This is a length of a robot's arm that also houses its motor electronics. It joins two tubes whose end faces are 200 mm apart on one axis; each has a 78 mm square flange and a spigot 73 mm across and 2.5 mm long. The near flange is 10 mm thick, with four M6 threads right through it, 67 mm apart sideways and 48 mm up and down; the far one is 7 mm thick, with four 6.6 mm holes 62 mm apart both ways. Both are bedded in flange sealant. The near tube is already in place when this part arrives, and can be reached only from this side. Inside go two circuit boards (in every third box only one) of 80 × 50 mm, with fixing holes 72 × 42 mm apart and about 22 mm of plugs and leads above them. A harness runs from end to end, and leads may leave sideways 150 mm from the near face, 11 mm above the axis.

At worst it carries 670 N m of bending in the arm's plane, 240 N m sideways and 50 N m of torsion. The links fold past each other with their axes 112 mm apart. Boards must be serviceable and stay dry to IP65. We need 150 a year.

A box that is open for service is weak in torsion, so the opening and the structure have to be kept apart. I mill it to 82 mm square from 90 mm 6061 bar and anodise it.

The boards go in through a 174 × 52 mm window and lie on their corners, over a floor hollowed to 3 mm. On each side a 2 mm web stands behind a 13 mm deep bay, and carries the torsion. The bays also hold the near tube's four M6 screws, which a straight driver reaches through 6.2 mm holes in the far wall.

Bending is worst beside the window, at a lid screw: with about 790,000 mm⁴ and 50 mm to the edge, 670 N m gives some 42 MPa. Each end wall has a 50 mm hole for the harness. Both webs have 22 mm holes, 50 and 150 mm from the near face. The side covers take M3 screws in blind threads. The lid's M3 holes open into the covered bays, the boards' go right through the floor, and the near tube's M6 threads go right through its flange, so all these screws are set in threadlocker, which seals them. Where a board is left out, its four screws still go in, to shut the floor.

The part in FreeCAD (millimetres):

```python
"""Driver box. x runs along the axis from the near face, y up to the lid, z sideways. A web behind each side cover carries the torsion. The near tube's screws sit in the bays outside the webs, and are driven through the far wall."""

import FreeCAD as App
import Part
from FreeCAD import Vector
from math import radians, sin, tan

PITCH = {3: 0.5, 4: 0.7, 5: 0.8, 6: 1, 8: 1.25, 10: 1.5}  # ISO 261
CLEAR = {3: 3.4, 4: 4.5, 5: 5.5, 6: 6.6, 8: 9, 10: 11}  # ISO 273
LEAD_IN = 0.5
FORE_L = 895
FLANGE_PITCH = 62
TUBE_PILOT = 73
PILOT_DEPTH = 3
TUBE_SHORT = 60
FLANGE_TAPS = (48, 67)
BOX_L = 200
BOX_HALF = 41
BOX_END = 16
BOX_LEDGE = -31
BOX_ROOM, BOX_WEB, BOX_SEAT = 26, 2, 10.5
BOX_LID_SCREWS = [(x, s * 32) for x in (26, 75, 125, 174) for s in (-1, 1)]
BOX_BOSSES = (52, 100, 148)
BOX_SIDE_SCREWS = [(x, s * 32) for x in BOX_BOSSES for s in (-1, 1)] + [(x, 0) for x in (14, BOX_L - 14)]
HEAD_FACE = 75
WRIST_MODULE, WRIST_TEETH, WRIST_WORM_D = 2.5, 32, 24
WRIST_OFFSET = (WRIST_MODULE * WRIST_TEETH + WRIST_WORM_D) / 2
CASE_FACE = 80
POD_TUBE_Y = 71
POD_TUBE_L = 195
POD_GLAND = (75, -8)
DRIVER_BOARD = (80, 50)
BOARD_EDGE = 4
WAYS = {"+X": (1, 0, 0), "-X": (-1, 0, 0), "+Y": (0, 1, 0), "-Y": (0, -1, 0), "+Z": (0, 0, 1), "-Z": (0, 0, -1)}


def corners(w, h=None, about=(0, 0)):
    return [(about[0] + s * w / 2, about[1] + t * (h or w) / 2) for s in (-1, 1) for t in (-1, 1)]


def mirrored(points):
    """A whole outline from its right half."""
    return [*points, *((-p[0], *p[1:]) for p in reversed(points))]


def outline(points):
    """A polygon of corners (u, v, radius)."""
    bends = []
    for before, here, after in zip([points[-1], *points], points, [*points[1:], points[0]]):
        p, q, r = (Vector(c[0], c[1], 0) for c in (here, before, after))
        a, b = (q - p).normalize(), (r - p).normalize()
        half = a.getAngle(b) / 2
        leg = here[2] / tan(half)
        bends.append([p + a * leg, p + (a + b).normalize() * (here[2] / sin(half) - here[2]), p + b * leg])
    return joined(bends)


def joined(bends):
    """The face inside three-point arcs that straight lines join."""
    edges = []
    for bend, following in zip(bends, [*bends[1:], bends[0]]):
        edges.append(Part.Arc(*bend).toShape())
        if (bend[-1] - following[0]).Length > 1e-6:
            edges.append(Part.makeLine(bend[-1], following[0]))
    return Part.Face(Part.Wire(edges))


def rect(u0, u1, v0, v1, r):
    return outline([(u0, v0, r), (u1, v0, r), (u1, v1, r), (u0, v1, r)])


def square(w, h=None, r=0, at=(0, 0)):
    return rect(at[0] - w / 2, at[0] + w / 2, at[1] - (h or w) / 2, at[1] + (h or w) / 2, r)


def pad(axis, low, high, face):
    """Extrudes a face along an axis; it is drawn in the other two, in the order x, y, z."""
    low, high = sorted((low, high))
    place = {
        "X": App.Placement(Vector(low, 0, 0), App.Rotation(Vector(1, 1, 1), 120)),
        "Y": App.Placement(Vector(0, high, 0), App.Rotation(Vector(1, 0, 0), 90)),
        "Z": App.Placement(Vector(0, 0, low), App.Rotation()),
    }[axis]
    return face.extrude(Vector(0, 0, high - low)).transformed(place.toMatrix())


def half_section(points):
    """A face in the xz plane from corners (diameter, z)."""
    out = [Vector(d / 2, 0, z) for d, z in points]
    return Part.Face(Part.makePolygon([*out, out[0]]))


def spots(side, at, points):
    """Places on the face that looks to one side, each with z pointing out of it."""
    k = "XYZ".index(side[1])
    turn = App.Rotation(Vector(0, 0, 1), Vector(*WAYS[side]))
    return [App.Placement(Vector(*p[:k], at, *p[k:2]), turn) for p in points]


def drilled(places, *profile):
    tool = half_section([(0, profile[0][1]), *profile]).revolve(Vector(0, 0, 0), Vector(0, 0, 1), 360)
    return [tool.transformed(place.toMatrix()) for place in places]


def holes(places, d, depth):
    return drilled(places, (d, 0), (d, -depth), (0, -depth))


def seats(places, d, depth):
    """Flat-bottomed bores with a lead-in."""
    return drilled(places, (d + 2 * LEAD_IN, 0), (d, -LEAD_IN), (d, -depth), (0, -depth))


def tapped(places, m, depth):
    """Blind threads, drilled three pitches deeper."""
    core, bottom = round(m - PITCH[m], 1), depth + 3 * PITCH[m]
    return drilled(places, (m, 0), (m, -depth), (core, -depth), (core, -bottom), (0, -bottom - core / 2 * tan(radians(20))))


def board_holes(size, at=(0, 0)):
    return corners(size[0] - 2 * BOARD_EDGE, size[1] - 2 * BOARD_EDGE, at)


def tube_face(side, at, centre, pilot=TUBE_PILOT, pitch=FLANGE_PITCH, m=6, depth=PILOT_DEPTH):
    return seats(spots(side, at, [centre]), pilot, depth) + tapped(spots(side, at, corners(pitch, about=centre)), m, 2 * m)


BOX_BOARDS = (BOX_L / 2 - 41, BOX_L / 2 + 41)
BOX_WINDOW = rect(BOX_END - 3, BOX_L - BOX_END + 3, -BOX_ROOM, BOX_ROOM, 8.5)
BAY_EDGE = [(19, 6, 3), (BOX_SEAT, 6, 4.5), (BOX_SEAT, 34, 4.5), *((x + u, y, r) for x in BOX_BOSSES for u, y, r in mirrored([(-6, 34, 4.5), (-6, 27.5, 1.5)])), (BOX_L - 19, 34, 4.5)]
BOX_BAY = outline([*BAY_EDGE, *((x, -y, r) for x, y, r in reversed(BAY_EDGE))])
GLAND_AT = (FORE_L - CASE_FACE - POD_TUBE_L - POD_GLAND[0] - HEAD_FACE - 2 * TUBE_SHORT - BOX_L, POD_TUBE_Y + POD_GLAND[1] - WRIST_OFFSET)
WEB_HOLES = [GLAND_AT, (BOX_L - GLAND_AT[0], GLAND_AT[1])]

part = pad("X", 0, BOX_L, square(2 * BOX_HALF, r=3))
part = part.cut(pad("Y", BOX_LEDGE, BOX_HALF, BOX_WINDOW))
for x in BOX_BOARDS:
    for size in ((62, 2 * BOX_ROOM), (DRIVER_BOARD[0], 34)):  # a board lies on its corners
        part = part.cut(pad("Y", 3 - BOX_HALF, BOX_LEDGE, square(*size, 8.5, (x, 0))))
for s in (-1, 1):
    part = part.cut(pad("Z", s * (BOX_ROOM + BOX_WEB), s * BOX_HALF, BOX_BAY))
part = part.cut(holes(spots("+Z", BOX_HALF, WEB_HOLES), 22, 2 * BOX_HALF))
part = part.cut(seats(spots("-X", 0, [(0, 0)]), TUBE_PILOT, PILOT_DEPTH))
part = part.cut(holes(spots("-X", 0, corners(*FLANGE_TAPS)), CLEAR[6], BOX_SEAT))
part = part.cut(tube_face("+X", BOX_L, (0, 0)))
part = part.cut(holes(spots("+X", BOX_L, corners(*FLANGE_TAPS)), 6.2, 19))
part = part.cut(holes(spots("-X", 0, [(0, 0)]) + spots("+X", BOX_L, [(0, 0)]), 50, BOX_END + 4))
part = part.cut(holes(spots("+Y", BOX_HALF, BOX_LID_SCREWS), 3, 7))
part = part.cut(tapped(spots("+Z", BOX_HALF, BOX_SIDE_SCREWS) + spots("-Z", -BOX_HALF, BOX_SIDE_SCREWS), 3, 7))
part = part.cut(holes(spots("-Y", -BOX_HALF, [p for x in BOX_BOARDS for p in board_holes(DRIVER_BOARD, (x, 0))]), 3, BOX_HALF + BOX_LEDGE))

result = part.removeSplitter()
Part.show(result)
```
